A bench-top robot that loads sequencing chips has a 6 mm thick deck carrying its stations. One support on each side wall holds the deck up.

- Datum: the wall's inner face and the deck's underside, halfway along the support.
- The wall has 4.5 mm holes 13 mm below the deck's underside, at -160, 0 and 160 mm along.
- The deck has 4.5 mm holes 14 mm in from the wall, at -222, 0 and 222 mm along.
- The deck is lowered in from above. Its M4 screws go in from the top, the wall's from outside, and nobody can reach behind to hold a nut.
- Load on one support: half of a 10 kg loaded deck, plus 30 N when a tip is pressed on; 80 N in all.
- Room: 28 mm down the wall, 28 mm in from it, 496 mm along.
- Wiping alcohol may drip on it.
- 600 a year, one design for both walls.

The support has to join a vertical wall to a horizontal deck, so it is an angle: 2 mm DC01 sheet, laser cut, bent once at a 2 mm inside radius and zinc plated. The upright leg is 20 mm and the ledge 22 mm.

It is 464 mm long, which leaves 10 mm beyond the outermost deck screws.

A thread cut in 2 mm sheet would have under three turns at M4's 0.7 mm pitch. Six 5.4 mm holes therefore take pressed-in M4 nuts. They sit on the inner faces, so wall and deck meet flat metal, and they stay put when the screws arrive from the far side.

With the whole 80 N at the ledge's inner edge, 20 mm from the upright, the bend sees 80 × 20 / (464 × 2² / 6) = 5 MPa, which is very little for this steel.

The holes are symmetrical about the middle, so the same piece turned round fits the opposite wall.

The model, in build123d:

```python
"""Deck rail, drawn in the robot's frame on the wall at +x: the brief's datum lies at x = 315, y = 0, z = 182, with y along the support and z up."""

from collections import namedtuple
from build123d import *

X, Y, Z = Vector(1, 0, 0), Vector(0, 1, 0), Vector(0, 0, 1)
DOWN = (Align.CENTER, Align.CENTER, Align.MAX)
CUT, SIDES = Mode.SUBTRACT, (-1, 1)
FRONT = -322
SKIN = 4
WAIST = 195
NOSE_UP, RAKE, WAIST_HEIGHT = 4, 9, 208
SHELL = Pos(0, FRONT, WAIST_HEIGHT) * Rot(-NOSE_UP, 0, 0) * Pos(0, -FRONT, -WAIST)
FACE_IN_SHELL = Pos(0, FRONT, WAIST) * Rot(90 - RAKE, 0, 0)
FACE = SHELL * FACE_IN_SHELL
RECESS_LOW = -114
SCREEN_TILT = 23
SCREEN_IN_FACE = Pos(0, RECESS_LOW, -2) * Rot(-SCREEN_TILT, 0, 0) * Pos(0, 57)
SCREEN = FACE * SCREEN_IN_FACE
INSERT_L = 8
SHEET, WALL_X, FLOOR, FLANGE = 2, 315, 70, 20
OUTER_X = WALL_X + SHEET
DECK = 188
DECK_T = 6
BACK = 245
UNDER = DECK - DECK_T
CEILING, PANEL_Y = 540, 348  # in SHELL
SUPPLY = Pos(175, 175, FLOOR) * Rot(0, 0, 180)
BOARD = Pos(-190, 150, FLOOR + 8)
BOARD_HOLES = [(x, y) for x in (-94, 0, 94) for y in (-74, 74)] + [(94, 47)]
LIGHT = SHELL * Pos(0, -120, CEILING - 8) * Rot(180, 0, 0)
LIGHT_HOLES = [(x, 0) for x in (-190, -76, 76, 190)]
UV_LAMP = SHELL * Pos(45, -170, CEILING) * Rot(180, 0, 0)
INLET = SHELL * Pos(90, PANEL_Y, 160) * Rot(-90, 0, 0) * Rot(0, 0, 180)
EARTH, PANEL_EARTH = Pos(110, 290, FLOOR), SHELL * Pos(140, PANEL_Y - SHEET, 160) * Rot(90, 0, 0) * Rot(0, 0, 90)
ARM_X = 339
CYCLER, STRIP, CHIP = Pos(-61, -11, DECK), Pos(67, -107, DECK), Pos(-54, -163, DECK)
RECOVERY = [Pos(165, -42, DECK), Pos(165, -170, DECK)]
SPINDLES = [*RECOVERY, CHIP]
NESTS = [Pos(-228, 88, DECK), Pos(113, 88, DECK)]
BAYS = [Pos(-232, -43, DECK), Pos(-232, -155, DECK)]
NEST_H = 13
BAY_H = 26
STAND_H = 30
RETAINER_T = 2
BLOCK_FLANGE = 3
PELTIER_T = 4
SINK_BASE = 10
DISC_T = 0.4
BLOCK_FOOT = -DECK_T - RETAINER_T - BLOCK_FLANGE
SINK_TOP = BLOCK_FOOT - PELTIER_T
HOOD_TRAVEL = 112
HOOD_SIZE = (190, 100)
HOOD_LOW = 10
HOOD_H = 22.5
HOOD = CYCLER * Pos(0, HOOD_TRAVEL, HOOD_LOW)
CAM_X = 69
BOWL_T = 1.2
BOWL_FOOT = -64
MOUNT_T = 4
MOUNT = DECK + BOWL_FOOT - MOUNT_T
DAMPERS = [(-135, -205), (-135, -120), (250, -205), (250, 5), (85, 15)]
LID_PIN = 5
RECOVERY_EARS = (-50, 50)
RECOVERY_HINGE, CHIP_HINGE = Pos(241, -106, DECK + LID_PIN), CHIP * Pos(80, 0, LID_PIN)
TIP_HINGE = NESTS[0] * Pos(0, 50, NEST_H + LID_PIN) * Rot(0, 0, 90)
HINGES = [*(RECOVERY_HINGE * Pos(0, y) for y in RECOVERY_EARS), CHIP_HINGE, TIP_HINGE]


def frame(origin, z, x=None):
    return Location(Plane(origin=origin, x_dir=x, z_dir=z))


def seats(way, points, within=Location()):
    """Places for screws whose heads look along way."""
    return [within * frame(p, way) for p in points]


def tipped(y, z):
    """A point of the housing's side view, on the level chassis."""
    return tuple((SHELL * Pos(0, y, z)).position)[1:]


def both_sides(x, points, inward=False):
    return [frame((s * x, *p), X * (-s if inward else s)) for s in SIDES for p in points]


def square(a, b, z=0):
    return [(x * a / 2, y * b / 2, z) for x in SIDES for y in SIDES]


Rail = namedtuple("Rail", "width height total gap car_w car_l holes pitch seat")
RAIL_9 = Rail(9, 6.5, 10, 2, 20, 28.9, (10, 15), 20, 3)
RAIL_12 = Rail(12, 8, 13, 3, 27, 34.7, (15, 20), 25, 3.5)
RAIL_15 = Rail(15, 10, 16, 4, 32, 58.8, (25, 25), 40, 5.5)


class Guide:
    """A miniature ball rail. place lies on its seat under the carriage, with x along the travel."""

    def __init__(self, rail, place, travel, length, side=1):
        self.rail, self.place, self.travel, self.length = rail, place, travel, length
        self.middle = place * Pos(sum(travel) / 2, 0)
        count = int((length - 10) // rail.pitch) + 1
        self.holes = [((k - (count - 1) / 2) * rail.pitch, 0, rail.seat) for k in range(count)]
        self.screws = seats(Z, self.holes[::2], self.middle)
        reach, beside = rail.car_l / 2 + 4.25, side * (rail.width / 2 + 4.75)  # M5 heads end the travel
        self.stops = seats(Z, [(travel[0] - reach, beside, 0), (travel[1] + reach, beside, 0)], place)
        self.sensors = [place * Pos(end, -beside) * Rot(0, 0, turn) * Pos(rail.car_l / 2 + 0.8, 0) for end, turn in zip(travel, (180, 0))]
        self.off_screws = (self.middle * Pos(self.holes[1][0], 0)).position - place.position

    def carried(self, thickness):
        return seats(Z, square(*self.rail.holes, self.rail.total + thickness), self.place)


class Drive:
    """A NEMA 17 lead screw motor. place is its flange, with z along the screw; its nut seats reach further on."""

    def __init__(self, place, reach, body, length, lead):
        self.place, self.body, self.length, self.lead = place, body, length, lead
        self.nut = place * Pos(0, 0, reach)
        self.nut_screws = seats(-Z, [(s * 8, 0, -3.5) for s in SIDES], self.nut)
        self.name = f"lead screw stepper motor 17 x {body}, Tr8 x {lead}, {length} long"

    def screws(self, thickness):
        return seats(Z, square(31, 31, thickness), self.place)

    def feet(self, stand):
        return seats(-Y, [(s * 14, stand - BRACKET_T, 16) for s in SIDES], self.place)


X_TRAVEL, Y_TRAVEL, Z_TRAVEL, MAGNET_TRAVEL = (-384, 61), (-335, 0), (-100, 0), (-81, 0)
PLATE_T, BRACKET_T, STAND, X_STAND = 10, 3, 26, 41
X_FACE, SADDLE_X, SADDLE_LEFT, X_RAILS, X_SCREW_Z = 312, 190, 156, (258, 347), 303
SADDLE_BACK = X_FACE - RAIL_15.total
SADDLE_FRONT = SADDLE_BACK - PLATE_T
BEAM_X = 230
BEAM_FRONT = -175
Y_RAIL_Z = 358
Y_SCREW = (208, 390)
BEAM_RIGHT, STEADY_REACH = BEAM_X + PLATE_T, BEAM_X + PLATE_T / 2 - Y_SCREW[0]
CASE_X = 186
CASE_LOW = 243
CASE_T = 1.5
BAND_TOP = 302
HEAD_FACE = 180
HEAD_T = 8
HEAD_TOP = 486
SLIDER_BACK = 222
HEAD_BACK = HEAD_FACE + HEAD_T
NOZZLE = Pos(104, 140, 276)  # the end of the tip cone; the pipettor's heights count from here
BARREL_L = 62
SHELF_T = 8.5
PUMP_SEAT = 136
CAMERA = frame((104, HEAD_BACK, 336), Y, X)
X_GUIDES = [Guide(RAIL_15, frame((SADDLE_X, X_FACE, z), -Y, X), X_TRAVEL, 510, s) for z, s in zip(X_RAILS, (1, -1))]
Y_GUIDE = Guide(RAIL_15, frame((BEAM_X, (HEAD_BACK + SLIDER_BACK) / 2, Y_RAIL_Z), -X, Y), Y_TRAVEL, 400)
Z_GUIDE = Guide(RAIL_12, frame((NOZZLE.position.X, HEAD_FACE, 446), -Y, Z), Z_TRAVEL, 135)
HOOD_GUIDES = [Guide(RAIL_9, CYCLER * frame((s * 84, HOOD_TRAVEL, 0), Z, Y), (-HOOD_TRAVEL, 0), 145, -s) for s in SIDES]
MAGNET_GUIDE = Guide(RAIL_9, frame((38, 10, UNDER), -Z, Y), MAGNET_TRAVEL, 145)
X_DRIVE = Drive(frame((-256, X_FACE - X_STAND, X_SCREW_Z), X, -Z), SADDLE_LEFT + 256, 48, 570, 8)
Y_DRIVE = Drive(frame((Y_SCREW[0], SADDLE_BACK, Y_SCREW[1]), -Y, -Z), SADDLE_BACK - SLIDER_BACK, 40, 480, 8)
Z_DRIVE = Drive(frame((152, HEAD_FACE - STAND, 316), Z, X), 124, 34, 150, 2)
HOOD_DRIVE = Drive(frame((CYCLER.position.X, 190, UNDER - STAND), -Y, X), 29, 34, 150, 2)
MAGNET_DRIVE = Drive(frame((MAGNET_GUIDE.place.position.X, 88, UNDER - STAND), -Y, X), 42, 34, 150, 2)
STEADIES = [frame((WALL_X, X_FACE - X_STAND, X_SCREW_Z), -X, Y), frame((Y_SCREW[0], BEAM_FRONT, Y_SCREW[1]), -Y, X)]
CLIPS = {
    "Large": {"base": frame((-5, 292, FLOOR), Z, X), "saddle": frame((166, SADDLE_BACK, 234), Y, X), "tray mouth": frame((220, 224, CASE_LOW + CASE_T), Z, Y),
              "tray": frame((220, 74, CASE_LOW + CASE_T), Z, Y), "slider": frame((220, 196, 328), -Z, -Y), "slot": frame((183, SLIDER_BACK, 391.5), Y, -X),
              "head": frame((112, HEAD_BACK, 384), Y, Z)},
    "Medium": {"cycler": frame((-162, 15, UNDER), -Z, Y), "peltier": frame((-135, -78, UNDER), -Z, X), "magnet": frame((10, 150, UNDER), -Z, X)},
    "Small": {"y motor": frame((212, SADDLE_FRONT, 318), -Y, Z), "pump": frame((86, HEAD_FACE + HEAD_T / 2, 420), -X, Z), "z sensor": frame((92, HEAD_BACK, 440), Y, Z),
              "hood": HOOD * frame((-7, 55, -24), -X, Z), "loop": frame((-125, 116, UNDER), -Z, X), "stand": frame((70, 45, UNDER), -Z, Y)}}
Fix = namedtuple("Fix", "head d length places")
FIX = {
    "base": Fix("Button", 4, 8, both_sides(OUTER_X, [(y, FLOOR + 11) for y in (-215, 40, 295)])),
    "deck rails": Fix("Button", 4, 8, both_sides(OUTER_X, [(y, UNDER - 13) for y in (-160, 0, 160)])),
    "back wall": Fix("Button", 4, 8, both_sides(OUTER_X, [(BACK + 10, z) for z in (215, 480)])),
    "ceiling": Fix("Button", 4, 8, both_sides(OUTER_X, [tipped(y, CEILING - 11) for y in (-165, 70, 300)])),
    "rear panel": Fix("Button", 4, 8, both_sides(OUTER_X, [tipped(PANEL_Y - 13, z) for z in (225, 500)])),
    "deck": Fix("Button", 4, 12, seats(Z, [(s * 301, y, DECK) for s in SIDES for y in (-222, 0, 222)])),
    "upper covers": Fix("Button", 4, 8, both_sides(WALL_X, [tipped(*p) for p in ((-170, 428), (-178, 328), (200, 428), (200, 260))], True)),
    "lower covers": Fix("Button", 4, 8, both_sides(WALL_X, [tipped(*p) for p in ((-120, 150), (-120, 105), (265, 175), (265, 130))], True)),
    "chin": Fix("Button", 4, 8, both_sides(WALL_X, [tipped(-278, 135), tipped(-283, 105)], True)),
    "door": Fix("Button", 4, 8, both_sides(ARM_X, [tipped(*p) for p in ((-222, 490), (-242, 360), (-261, 240))], True)),
    "top cover": Fix("Button", 4, 8, seats(-Z, [(s * 270, y, CEILING) for s in SIDES for y in (-70, 60)], SHELL)),
    "screen": Fix("Button", 4, 8, seats(-Z, square(184, 70, -SKIN - INSERT_L - 2), SCREEN)),
    "supply": Fix("Button", 4, 5, seats(-Z, square(150, 50, -SHEET), SUPPLY)),
    "fan": Fix("Cap", 4, 45, seats(Z, square(105, 105, FLOOR - DECK + 38), CYCLER)),
    "board": Fix("Button", 3, 6, seats(Z, [(*p, 1.6) for p in BOARD_HOLES], BOARD)),
    "light": Fix("Button", 3, 6, seats(Z, [(*p, 1.6) for p in LIGHT_HOLES], LIGHT)),
    "uv lamp": Fix("Button", 3, 6, seats(Z, [(s * 26, 0, 2) for s in SIDES], UV_LAMP)),
    "inlet": Fix("Cap", 3, 8, seats(Z, [(s * 20, 0, 3) for s in SIDES], INLET)),
    "earth": Fix("Button", 4, 16, seats(-Z, [(0, 0, -SHEET)], EARTH)),
    "panel earth": Fix("Button", 4, 16, seats(-Z, [(0, 0, -SHEET)], PANEL_EARTH)),
    "dampers": Fix("Cap", 6, 10, seats(Z, [(*p, MOUNT + MOUNT_T) for p in DAMPERS])),
    "posts": Fix("Cap", 6, 10, seats(-Z, [(*p, FLOOR - SHEET) for p in DAMPERS])),
    "spindles": Fix("Cap", 3, 10, [p for s in SPINDLES for p in seats(Z, square(22, 22, BOWL_FOOT + BOWL_T), s)]),
    "stack": Fix("Cap", 4, 25, seats(-Z, square(140, 76, SINK_TOP - SINK_BASE - 2 * DISC_T), CYCLER)),
    "cams": Fix("Cap", 3, 12, seats(-Z, [(s * CAM_X, y, -DECK_T) for s in SIDES for y in (58, 72)], CYCLER)),
    "hood rails": Fix("Cap", 3, 8, [p for g in HOOD_GUIDES for p in g.screws]),
    "hood stops": Fix("Cap", 5, 5, HOOD_GUIDES[1].stops),
    "hood": Fix("Button", 3, 25, [p for g in HOOD_GUIDES for p in g.carried(HOOD_H)]),
    "hood arm": Fix("Cap", 3, 16, seats(Y, [(0, HOOD_SIZE[1] / 2 + PLATE_T, z) for z in (5, 14)], HOOD)),
    "hood bracket": Fix("Button", 4, 8, HOOD_DRIVE.feet(STAND)),
    "hood motor": Fix("Button", 3, 6, HOOD_DRIVE.screws(BRACKET_T)),
    "hood nut": Fix("Cap", 3, 10, HOOD_DRIVE.nut_screws),
    "magnet rail": Fix("Cap", 3, 8, MAGNET_GUIDE.screws),
    "magnet stops": Fix("Cap", 5, 5, MAGNET_GUIDE.stops),
    "carrier": Fix("Cap", 3, 30, MAGNET_GUIDE.carried(27.5)),
    "magnet bracket": Fix("Button", 4, 8, MAGNET_DRIVE.feet(STAND)),
    "magnet motor": Fix("Button", 3, 6, MAGNET_DRIVE.screws(BRACKET_T)),
    "magnet nut": Fix("Cap", 3, 10, MAGNET_DRIVE.nut_screws),
    "stand": Fix("Cap", 4, 35, seats(-Z, [(3, s * 80, -DECK_T - STAND_H) for s in SIDES], STRIP)),
    "bays": Fix("Cap", 3, 30, [p for b in BAYS for p in seats(-Z, square(60, 100, -DECK_T - BAY_H), b)]),
    "hinges": Fix("Cap", 3, 12, [p for h in HINGES[:3] for p in seats(-Z, [(9.5, s * 9, -LID_PIN - DECK_T) for s in SIDES], h)]),
    "tip hinge": Fix("Button", 3, 25, seats(-Z, [(9.5, s * 9, -LID_PIN - NEST_H - DECK_T) for s in SIDES], TIP_HINGE)),
    "nests": Fix("Cap", 3, 12, [p for n in NESTS for p in seats(-Z, [(s * 45, s * 54, -DECK_T) for s in SIDES], n)]),
    "x plate": Fix("Button", 5, 12, both_sides(OUTER_X, [(X_FACE + PLATE_T / 2, z) for z in (252, 303, 353)])),
    "x rails": Fix("Cap", 3, 12, [p for g in X_GUIDES for p in g.screws]),
    "x stops": Fix("Cap", 5, 6, X_GUIDES[1].stops),
    "saddle": Fix("Cap", 3, 14, [p for g in X_GUIDES for p in g.carried(PLATE_T)]),
    "x block": Fix("Button", 4, 16, seats(Y, [(SADDLE_LEFT + 17, SADDLE_BACK, X_SCREW_Z + s * 10) for s in SIDES])),
    "x bracket": Fix("Button", 4, 8, X_DRIVE.feet(X_STAND)),
    "x motor": Fix("Button", 3, 6, X_DRIVE.screws(BRACKET_T)),
    "x nut": Fix("Cap", 3, 10, X_DRIVE.nut_screws),
    "x steady": Fix("Button", 4, 16, seats(Z, [(STEADY_REACH, s * 8, PLATE_T) for s in SIDES], STEADIES[0])),
    "x sensor": Fix("Cap", 3, 12, seats(Z, [(11, 0, 6)], X_GUIDES[0].sensors[0])),
    "beam": Fix("Cap", 5, 20, seats(Y, [(BEAM_X + PLATE_T / 2, SADDLE_BACK, z) for z in (274, 382, 397)])),
    "y rail": Fix("Cap", 3, 12, Y_GUIDE.screws),
    "y stops": Fix("Cap", 5, 6, Y_GUIDE.stops),
    "slider": Fix("Cap", 3, 16, Y_GUIDE.carried(12.5)),
    "y motor": Fix("Cap", 3, 14, Y_DRIVE.screws(PLATE_T)),
    "y nut": Fix("Cap", 3, 10, Y_DRIVE.nut_screws),
    "y steady": Fix("Button", 4, 16, seats(Z, [(STEADY_REACH, s * 8, PLATE_T) for s in SIDES], STEADIES[1])),
    "y sensor": Fix("Cap", 3, 12, seats(Z, [(11, 0, 6)], Y_SENSOR := frame((BEAM_X, 229, Y_RAIL_Z - 16.8), -X, -Z))),
    "beam roof": Fix("Button", 3, 6, seats(X, [(BEAM_RIGHT + CASE_T, y, 392) for y in (-120, 200)])),
    "beam tray": Fix("Button", 3, 6, seats(X, [(BEAM_RIGHT + CASE_T, y, 258) for y in (-120, 200)])),
    "beam side": Fix("Button", 3, 6, seats(-X, [(CASE_X, y, BAND_TOP + 6) for y in (-120, 30, 110)])),
    "beam cap": Fix("Button", 3, 12, seats(X, [(BEAM_RIGHT + 5, BEAM_FRONT + 6, z) for z in (285, 330)])),
    "head": Fix("Button", 4, 16, seats(-Y, [(x, HEAD_FACE, 394.5) for x in (138, 168)])),
    "head cover": Fix("Button", 3, 12, seats(Z, [(x, HEAD_FACE + HEAD_T / 2, HEAD_TOP) for x in (128, 165)])),
    "z rail": Fix("Cap", 3, 10, Z_GUIDE.screws),
    "z stops": Fix("Cap", 5, 6, Z_GUIDE.stops),
    "z slide": Fix("Button", 3, 12, Z_GUIDE.carried(9)),
    "z arm": Fix("Cap", 3, 35, seats(-X, [(-14, 22.5, z) for z in (170, 185)], NOZZLE)),
    "z bracket": Fix("Button", 4, 8, Z_DRIVE.feet(STAND)),
    "z motor": Fix("Button", 3, 6, Z_DRIVE.screws(BRACKET_T)),
    "z nut": Fix("Cap", 3, 10, Z_DRIVE.nut_screws),
    "z sensor": Fix("Cap", 3, 12, seats(Z, [(11, 0, 6)], Z_GUIDE.sensors[1])),
    "pump": Fix("Cap", 2.5, 10, seats(-Z, square(23, 23, PUMP_SEAT - 7), NOZZLE)),
    "barrel": Fix("Cap", 3, 12, seats(Z, [(s * 8, 0, BARREL_L + SHELF_T) for s in SIDES], NOZZLE)),
    "camera": Fix("Cap", 3, 8, seats(Z, [(s * 12, -16, 3) for s in SIDES], CAMERA)),
    **{f"{name} clip": Fix("Button", 3, 6, [place * Pos(0, 0, 2)]) for places in CLIPS.values() for name, place in places.items()},
}
CLINCHED = {"Base pan": {"base": 2 * SHEET, "fan": 38 + SHEET, "base clip": 2 + SHEET}, "Deck rail": {"deck rails": 2 * SHEET, "deck": DECK_T + SHEET},
            "Back wall": {"back wall": 2 * SHEET}, "Ceiling": {"ceiling": 2 * SHEET, "uv lamp": 2 + SHEET}, "Rear panel": {"rear panel": 2 * SHEET, "inlet": 3 + SHEET},
            "Right wall": {"x steady": PLATE_T + SHEET}, "Beam tray": {"beam side": 2 * CASE_T, "tray clip": 2 + CASE_T, "tray mouth clip": 2 + CASE_T}}
CLINCH_SHANK = {3: 4.2, 4: 5.4}
CLINCH_NUTS = {d: [(piece, p * Pos(0, 0, -grip) * Rot(180, 0, 0)) for piece, sets in CLINCHED.items() for name, grip in sets.items() if FIX[name].d == d for p in FIX[name].places]
               for d in CLINCH_SHANK}


def folded(plane, outside, low, high, t=SHEET):
    """Sheet bent square at an inside radius of t; outside runs anticlockwise round its outer faces."""
    ends = [Vector(p) for p in outside]
    normals = [Z.cross(b - a).normalized() * t for a, b in zip(ends, ends[1:])]
    inside = [p + a + b for p, a, b in zip(ends, [Vector(), *normals], [*normals, Vector()])]
    with BuildSketch(plane.offset(low)) as section:
        Polygon(*ends, *inside[::-1], align=None)
        for corners, r in ((inside, t), (ends, 2 * t)):
            fillet([v for v in section.vertices() if any((Vector(v) - c).length < 0.01 for c in corners[1:-1])], r)
    extrude(section.sketch, high - low, dir=plane.z_dir)


def bore(places, d, depth, within=Location()):
    with Locations([within.inverse() * p for p in places]):
        Cylinder(d / 2, depth, align=DOWN, mode=CUT)


def clinch(name, within=Location()):
    for d, nuts in CLINCH_NUTS.items():
        if places := [place for piece, place in nuts if piece == name]:
            bore(places, CLINCH_SHANK[d], SHEET, within)


with BuildPart() as part:
    folded(Plane.XZ, [(WALL_X, UNDER - FLANGE), (WALL_X, UNDER), (WALL_X - 22, UNDER)], -232, 232)
    clinch("Deck rail")

result = part.part
```
